Buyers of our dividing head fit their own 125 mm chucks, whose backs differ. They need a blank flange on the spindle nose that they can turn to suit.

Measure forward from the ground face that the flange seats on. The nose has a 30 mm register over the first 5 mm, then a 1 1/8 inch x 12 thread from 8.5 to 21 mm, where the spindle ends. The thread alone holds the flange, so it must be possible to tighten it hard with a hook spanner. An 18 mm centre in the spindle has to pass through.

The cut puts 1,000 N across the axis at 52.5 mm. Work of 15 kg adds 150 N at 78 mm, and the cutting torque is 25 Nm. With the spindle level, the foot of the base lies 82 mm below the axis. Coolant and chips are constant. We expect to sell 1,500 a year.

The buyer finishes this part, so it should cut easily and have metal to spare. Grey iron does both, and a sand casting gives the hub and disc in one piece.

The disc is 140 mm in diameter, 7.5 mm beyond a 125 mm chuck all round, and clears the base's foot by 12 mm with the spindle level. It is 12 mm thick, and its face stands 7 mm ahead of the spindle's end, so a chuck's seat can be turned without reaching the nose.

The hub seats on a 60 mm face. The loads tip it with 1,000 x 0.0525 + 150 x 0.078 = 64 Nm. Tipping about the edge of that face, 29.5 mm out inside its chamfer, that asks 64 / 0.0295 = 2.2 kN of the thread.

A 30 mm bore, 6 mm deep, centres the flange on the register. The thread runs on through the front, so the tool has a clear exit and the centre can pass. Two 6 mm holes in the hub take the hook spanner.

The model, in CadQuery:

```python
"""Flange. Z runs forward along the spindle's axis; the ground face that the flange seats on is at Z = 49."""

import cadquery as cq

EDGE = 0.5
NOSE_D = 28.575
REGISTER_D, REGISTER_X = 30, (48.5, 54)
DIAL_X = 39.5
DIAL_T = 9.5
FLANGE_D, FLANGE_X, FLANGE_T = 140, 65, 12
FLANGE_HUB, HOOK_X, HOOK_HOLE = 60, 57, (6, 6)  # the hub seats on the ground face, at DIAL_X + DIAL_T; holes for a hook spanner

back, step, face = DIAL_X + DIAL_T, REGISTER_X[1] + 1, FLANGE_X + FLANGE_T

flange = (
    cq.Workplane("XZ")
    .polyline([
        (REGISTER_D / 2, back), (FLANGE_HUB / 2, back), (FLANGE_HUB / 2, FLANGE_X), (FLANGE_D / 2, FLANGE_X),
        (FLANGE_D / 2, face), (NOSE_D / 2, face), (NOSE_D / 2, step), (REGISTER_D / 2, step),
    ])
    .close()
    .revolve(360, (0, 0, 0), (0, 1, 0))
)
flange = flange.faces("<Z").edges("%CIRCLE").chamfer(EDGE)
flange = flange.edges("%CIRCLE").edges(cq.selectors.RadiusNthSelector(-1)).chamfer(EDGE)
flange = flange.faces(">Z").edges("%CIRCLE").edges(cq.selectors.RadiusNthSelector(0)).chamfer(0.3)

hook_d, hook_depth = HOOK_HOLE
hook_holes = (
    cq.Workplane("YZ", origin=(FLANGE_HUB / 2 - hook_depth, 0, HOOK_X))
    .circle(hook_d / 2)
    .extrude(hook_depth)
    .mirror("YZ", (0, 0, 0), union=True)
)

result = flange.cut(hook_holes)
```
